A side brush sweeps dust toward a floor robot's mouth. Its three soft arms belong to a TPE ring, which is moulded round the hub wanted here. Heights are from the floor.

- Drive shaft: 4.94 mm square from 8.3 to 13.8 mm high, with an M2.5 thread in its lower end. Above that it is 7 mm round.
- Retained from below by an M2.5 x 8 screw with a 5 mm head, so the owner can change the brush.
- The soft ring is 26 mm outside and ends 12 mm high. It needs about 2 mm of thickness and must not turn on the hub.
- 150 rpm; 0.12 N·m when jammed.
- The underside must pass over crumbs and not catch threads.
- Needed: 800,000 a year.

A soft hub would round out on the square shaft, so this part is rigid ABS and leaves the bending to the ring.

The socket is 5.0 mm square and 4.7 mm deep. A jam presses its faces with about 0.75 x 120 / (2.5² x 4.7) = 3 MPa. Under the socket, a 2 mm web is clamped by the screw, whose head lies hidden in a recess.

The outside is 21.6 mm across, which leaves 2.2 mm for the ring. Six flutes, 2.4 mm wide and about 0.4 mm deep, key the ring. The jam's 11 N at that radius makes only 2 N per flute, so the grip against turning doesn't depend on the bond. Against lifting it does, since the rim narrows upward and the flutes are open at the top: the ring needs a TPE grade that bonds to ABS.

Between boss and rim the hub is hollow, with a rim 1.5 to 1.7 mm thick, to avoid a thick lump of plastic. The underside is a shallow dome that slides over crumbs.

Socket, hollow and flutes all open upward, so injection moulding needs no slides. The ring covers the gate at the foot of the rim.

CAD program (CadQuery, mm):

```python
"""Brush hub."""

import math
import cadquery as cq

DRAFT = 0.5
BRUSH_ROOT_Z = 7.0
BRUSH_SQUARE = 5.0
BRUSH_SEAT = 8.3
BRUSH_CORE_R, BRUSH_CORE_Z, BRUSH_TOP = 10.8, 5.2, 12.0  # the rigid hub inside the soft ring


def pocket(points, length, width, z0, z1):
    """Rooms with these sizes at their floor z0 that widen toward their mouth z1."""
    more = (z1 - z0) * math.tan(math.radians(DRAFT))
    mouth = cq.Workplane(cq.Plane(origin=(0, 0, z1), xDir=(1, 0, 0), normal=(0, 0, -1)))
    return points(mouth).rect(length + 2 * more, width + 2 * more).extrude(z1 - z0, taper=DRAFT)


def brush_flutes():
    """Grooves in the hub's rim, into which the soft ring keys."""
    inner, outer = BRUSH_CORE_R - 0.45, BRUSH_CORE_R + 0.5
    return pocket(lambda w: w.polarArray((inner + outer) / 2, 0, 360, 6), outer - inner, 2.4, BRUSH_ROOT_Z + 1, BRUSH_TOP)


r, boss_top = BRUSH_CORE_R, BRUSH_TOP + 1
profile = (
    cq.Sketch()
    .polygon([
        (3, 3.4), (9, 3.8), (r, BRUSH_CORE_Z), (r - 0.1, BRUSH_TOP), (r - 1.6, BRUSH_TOP), (r - 1.7, 6.6),
        (8.2, 6), (5.4, 6), (5.2, boss_top), (1.4, boss_top), (1.4, BRUSH_SEAT - 2), (2.9, BRUSH_SEAT - 2), (3, 3.4),
    ])
    .vertices(cq.selectors.NearestToPointSelector((9, 3.8, 0)))
    .fillet(5)
    .reset()
)
hub = cq.Workplane("XZ").placeSketch(profile).revolve(360, (0, 0, 0), (0, 1, 0))
hub = hub.cut(pocket(lambda w: w.pushPoints([(0, 0)]), BRUSH_SQUARE, BRUSH_SQUARE, BRUSH_SEAT, boss_top))
hub = hub.cut(brush_flutes())

result = hub
```
